- Lower half of a solar toy's gearbox. It holds motor and axle and meets the upper half at z = 0. Datum: middle of the axle; x along it, y rearward, z up.
- Axle: 1.5 mm, turning, carried near x = ±17.5. Its gear, 10 mm across and 2 mm wide, turns at x = −12.4, and the gear's hub runs between faces at x = −15.3 and −8.55.
- Motor: can 6 × 12 mm, axis at y = 6, x = −7.5 to 4.5. A child fits it from above by hand, and it must stay put. A 3.2 mm collar turns on its shaft at the −x end.
- Upper half: pegs 1.6 × 2.4 mm at (±8.05, −4), (10.4, 7.4), (−9.6, 9.8).
- Two 0.6 mm leads leave rearward at x = 4.8 and must resist a tug.
- A clip-on band, 13 mm wide, hugs a 9 mm radius round the axle and hooks behind y = 3.
- The same gearbox serves other builds. In the windmill and the airboat a stalk's clip, 4.6 mm wide, grips an upright 3 mm pin at (10.5, 15.6), shared with the upper half. The airboat's legs need a slot of 5 × 1.2 mm at (−0.85, −4.8). In builds without wheels the leads leave by the +x end, at y = 6.
- Wheels turn beyond x = ±17.8; floor at z = −13.
- 60 °C; 200,000 a year.

The shell has to locate a motor and an axle with no loose hardware, so everything is moulded in. It is ABS, injection moulded and parted at the seam through the axle. Half bores of 1.65 mm in the end posts carry the wire directly.

Two 1 mm ribs cradle the can, a bulkhead and a stop hold it endways, and two claws snap over it. Each claw is 1 mm thick and springs 0.55 mm as the can passes. The shorter one is about 7 mm long: 1.5 × 1 × 0.55 / 7² = 1.7% strain, which ABS stands. The barbs are undercuts, so a window under each lets the mould's blade form it without a slide.

Bosses of 3.6 mm have three-ribbed bores that grip the pegs yet let go by hand. The boss at (10.4, 7.4) also turns the leads, and a notch 1.4 mm wide and 0.5 mm deep pinches them against the upper rim. The belly steps in at y = 3 to make the band's ledge. Walls are 1.2 mm.

The part in CadQuery (millimetres):

```python
"""Lower shell. Holds the motor under two claws, and takes the upper shell's pegs."""

import math
import cadquery as cq

DRAFT, RIB_DRAFT = 1, 0.6
WALL = 1.2
RIB = 1
CRUSH, CRUSH_ROOM = 0.1, 0.15  # a peg's bore: its lead-in narrows to this much inside the peg's radius, and between its ribs it is this much wider than the peg
PLUG_TIGHT, PLUG_RIB = 0.05, 0.15  # the pegs that a child plugs in by hand are gripped by narrow ribs: how tight across, and their width as a share of the peg's
LEAD = 0.3
PIVOT_D = 3  # the lug's pin
AXLE_D = 1.5
AXLE_PLAY = 0.15
MODULE = 0.3
PINION_TEETH, GEAR_TEETH = 8, 32  # one stage, as the same gearbox turns the propellers of the other builds
MOTOR_Y = MODULE * (PINION_TEETH + GEAR_TEETH) / 2
MOTOR_D, MOTOR_L, MOTOR_X = 6, 12, -7.5  # MOTOR_X: the face that the shaft leaves
MOTOR_TAB_Z = 1.2
PINION_HUB_D = 3.2
CAPSULE_L, CAPSULE_EDGE = 35, 0.7
CAPSULE_ROWS = [(-18, 7.2, 9), (-10, 7.7, 12), (1, 8, 13.5), (10, 7.9, 12.5), (18, 7.4, 9.8)]  # x, radius, reach of the back
BELLY_R, BELLY_L, LEDGE_Y = 9, 22, 3
RING_R, RING_AT, RING_W = 7.1, (-15.6, -1.2), 2.8
LUG_X, LUG_Y, LUG_R = 10.5, 15.6, 2.5  # takes the stalk in the windmill and the airboat
LUG_SLOT_W, LUG_ROOT = 6.4, 9.7  # the wall is open between the lug's ears, so that the stalk's heel can swing
PORT_D, PORT_AT = 2.6, (12.5, 4)
LEG_SLOT, LEG_SLOT_AT = (5, 1.2), (-0.85, -4.8)  # for the airboat's legs
NOTCH_AT, NOTCH_W, NOTCH_H = (4.8, 12.7), 1.4, 0.5  # way out in the lower shell; the upper shell's rim pinches both leads in it
END_NOTCH = (2.4, 2.8)  # the leads' way out in the builds without wheels
BEARING_L, BEARING_W = 2.2, 3.6
BULKHEAD_X, CRADLES_X = MOTOR_X - RIB / 2 - 0.05, (-4.6, 2.9)
RELIEF_AT = (10.4, 7.4)  # the leads turn round this boss on their way to the notch
BOSSES = {(BULKHEAD_X, -4): 6, (-BULKHEAD_X, -4): 6, RELIEF_AT: 4.8, (-9.6, 9.8): 3}  # place, and how deep it is cored
BOSS_D = 3.6
PEG_D = 1.6
CLAW_X, CLAW_L, CLAW_H, CLAW_LEAN, WINDOW_W = -0.85, 4.2, 3, 0.12, 1.3
CLAW_BARB, CLAW_BARB_Z, CLAW_ROOTS = 0.55, 1.5, {-1: -7.4, 1: -6.2}  # the barbs are sprung 0.15 on the can
EAR_T = 1.5
EAR_GAP = 4.9


def polar(radius, degrees):
    return radius * math.cos(math.radians(degrees)), radius * math.sin(math.radians(degrees))


def plug_socket(diameter, depth, plane):
    """The room of a bore for a solid peg of that diameter: three narrow ribs grip it, and a pull by hand takes it out."""
    ribs = cq.Workplane(plane).polarArray(diameter / 2, 90, 360, 3).rect(2 * LEAD, PLUG_RIB * diameter).extrude(depth)
    core = cq.Workplane(plane).circle((diameter - PLUG_TIGHT) / 2).extrude(depth)
    lead_in = cq.Solid.makeCone(diameter / 2 + LEAD, diameter / 2 - CRUSH, LEAD + CRUSH, plane.origin, plane.zDir)
    return (
        cq.Workplane(plane)
        .circle((diameter + CRUSH_ROOM) / 2)
        .extrude(depth)
        .cut(ribs)
        .union(core)
        .union(cq.Workplane(obj=lead_in))
    )


def capsule_body(inset=0.0):
    """The upper half of the capsule, solid: a lofted egg with a belly round the axle. inset gives the room inside a wall."""
    rows = []
    for x, radius, back in CAPSULE_ROWS:
        r, centre = radius - inset, back - radius
        low, middle = polar(r, -10), polar(r, 40)
        rows.append(
            cq.Workplane("YZ", origin=(x, 0, 0))
            .moveTo(0, r)
            .threePointArc(polar(r, 140), polar(r, 190))
            .lineTo(centre + low[0], low[1])
            .threePointArc((centre + middle[0], middle[1]), (centre, r))
            .close()
            .val()
        )
    body = cq.Workplane(obj=cq.Solid.makeLoft(rows))

    r = BELLY_R - inset
    belly = (
        cq.Workplane("YZ")
        .moveTo(0, r)
        .threePointArc(polar(r, 140), polar(r, 190))
        .lineTo(LEDGE_Y - inset, polar(r, 190)[1])
        .lineTo(LEDGE_Y - inset, r)
        .close()
        .extrude(BELLY_L / 2 - inset, both=True)
    )
    if not inset:
        belly = belly.edges().filter(
            lambda e: abs(e.Center().x) > BELLY_L / 2 - 0.1 and e.Center().y < LEDGE_Y - 0.1 and e.Center().z > 0
        ).fillet(0.6)

    ends = cq.Workplane("XY").rect(CAPSULE_L - 2 * inset, 2 * CAPSULE_L).extrude(2 * BELLY_R, taper=DRAFT)
    body = body.union(belly).intersect(ends)
    if not inset:
        body = body.edges().filter(
            lambda e: abs(e.Center().x) > CAPSULE_L / 2 - LEAD and e.Center().z > 1
        ).fillet(CAPSULE_EDGE)
    return body


def claw_windows():
    """The two windows under the motor's claws, cut down from the seam."""
    return (
        cq.Workplane("XY")
        .pushPoints([(CLAW_X, MOTOR_Y + side * (MOTOR_D / 2 + CLAW_LEAN - WINDOW_W / 2)) for side in (-1, 1)])
        .rect(CLAW_L + 0.4, WINDOW_W)
        .extrude(-2 * BELLY_R)
    )


def seam_openings():
    """What is cut out of the seam: the axle's bores, the slot between the lug's ears, and the notch in the end."""
    axle = cq.Workplane("YZ").circle((AXLE_D + AXLE_PLAY) / 2).extrude(CAPSULE_L / 2 + 1, both=True)
    slot = cq.Workplane("XY", origin=(LUG_X, LUG_ROOT, 0)).box(
        LUG_SLOT_W, LUG_Y - LUG_ROOT - PIVOT_D / 2 - LEAD, EAR_GAP, centered=(True, False, True)
    )
    end_notch = cq.Workplane("XY", origin=(CAPSULE_L / 2, MOTOR_Y, 0)).box(4, *END_NOTCH)
    return axle.union(slot).union(end_notch)


def lead_notch():
    """The room of the notch that grips the motor's leads."""
    return cq.Workplane("XY", origin=(*NOTCH_AT, 0)).box(NOTCH_W, 3, 2 * NOTCH_H)


def drafted_rib(x, y, length, width, z=0):
    """A rib that widens from its free edge at z up to the wall."""
    growth = 2 * BELLY_R * math.tan(math.radians(RIB_DRAFT))
    return (
        cq.Workplane("XY", origin=(x, y, z))
        .rect(length, width)
        .workplane(offset=BELLY_R)
        .rect(length + growth, width + growth)
        .loft(ruled=True)
    )


def half_shell(boss_d):
    """What both shells share, the right way up for the upper one."""
    ribs = cq.Workplane("XY").pushPoints(list(BOSSES)).circle(boss_d / 2).extrude(BELLY_R, taper=-DRAFT)
    for x in (BULKHEAD_X, *CRADLES_X):
        ribs = ribs.union(drafted_rib(x, 0, RIB, CAPSULE_L))
    # stop behind the motor
    ribs = ribs.union(drafted_rib(MOTOR_X + MOTOR_L + RIB / 2 + 0.05, MOTOR_Y, RIB, MOTOR_D / 2, MOTOR_TAB_Z + 0.9))
    for side in (-1, 1):  # bearing posts
        ribs = ribs.union(drafted_rib(side * CAPSULE_L / 2, 0, 2 * BEARING_L, BEARING_W))

    room = capsule_body(WALL).cut(ribs)

    # raised ring at the gear end
    ring_profile = cq.Sketch().push([(0, -RING_R / 2)]).rect(RING_W, RING_R).reset().vertices("<Y").fillet(1)
    ring = (
        cq.Workplane("XY", origin=(*RING_AT, 0))
        .placeSketch(ring_profile)
        .revolve(90, (0, 0, 0), (-1, 0, 0))
    )
    # lug, for the stalk in the other builds
    lug = (
        cq.Workplane("XY", origin=(LUG_X, LUG_Y, EAR_GAP / 2))
        .moveTo(-LUG_R, LUG_ROOT - LUG_Y)
        .lineTo(-LUG_R, 0)
        .threePointArc((0, LUG_R), (LUG_R, 0))
        .lineTo(LUG_R, LUG_ROOT - LUG_Y)
        .close()
        .extrude(EAR_T)
    )
    pin = cq.Workplane("XY", origin=(LUG_X, LUG_Y, 0)).circle(PIVOT_D / 2).extrude(EAR_GAP / 2)
    pin_core = cq.Workplane("XY", origin=(LUG_X, LUG_Y, WALL)).circle(PIVOT_D / 2 - RIB).extrude(EAR_GAP)

    # the ribs clear the axle
    axle_room = cq.Workplane("YZ").circle(AXLE_D / 2 + 0.4).extrude(BELLY_L / 2, both=True)
    # the motor's seat
    seat = cq.Workplane("YZ", origin=(MOTOR_X + 0.2, MOTOR_Y, 0)).circle(MOTOR_D / 2).extrude(MOTOR_L - 0.4)
    # the pinion's collar passes the bulkhead
    collar = cq.Workplane("YZ", origin=(MOTOR_X + 0.2, MOTOR_Y, 0)).circle(PINION_HUB_D / 2 + 0.4).extrude(-2 * RIB)
    port = cq.Workplane("XY", origin=(*PORT_AT, 0)).circle(PORT_D / 2).extrude(2 * BELLY_R)
    leg_slot = cq.Workplane("XY", origin=(*LEG_SLOT_AT, 0)).rect(*LEG_SLOT).extrude(2 * BELLY_R)

    return (
        capsule_body()
        .union(ring)
        .union(lug)
        .union(pin)
        .cut(pin_core)
        .cut(room)
        .cut(seam_openings())
        .cut(axle_room)
        .cut(seat)
        .cut(collar)
        .cut(port)
        .cut(leg_slot)
    )


def claw_outline(side):
    """One of the motor's claws, seen along x: a stem, a barb that lies on the can, and a lead-in."""
    r, root = MOTOR_D / 2, CLAW_ROOTS[side]
    points = [(r + CLAW_LEAN, root), (r, 0.7), (r - CLAW_BARB, CLAW_BARB_Z), (r - CLAW_BARB, CLAW_BARB_Z + 0.3), (r + 0.2, CLAW_H),
              (r + RIB, CLAW_H), (r + RIB + CLAW_LEAN, root)]
    return [(MOTOR_Y + side * y, z) for y, z in points]


shell = half_shell(BOSS_D).mirror("XY")
for place, depth in BOSSES.items():
    plane = cq.Plane(origin=(*place, 0), xDir=(-1, 0, 0), normal=(0, 0, -1))
    shell = shell.cut(plug_socket(PEG_D, depth, plane))
shell = shell.cut(lead_notch()).cut(claw_windows())

claw_sides = (
    cq.Workplane("XY", origin=(CLAW_X, MOTOR_Y, -BELLY_R))
    .rect(CLAW_L, 2 * MOTOR_D)
    .extrude(2 * BELLY_R, taper=RIB_DRAFT)
)
for side in (-1, 1):
    claw = (
        cq.Workplane("YZ", origin=(CLAW_X, 0, 0))
        .polyline(claw_outline(side))
        .close()
        .extrude(CLAW_L, both=True)
        .intersect(claw_sides)
    )
    shell = shell.union(claw)

result = shell
```
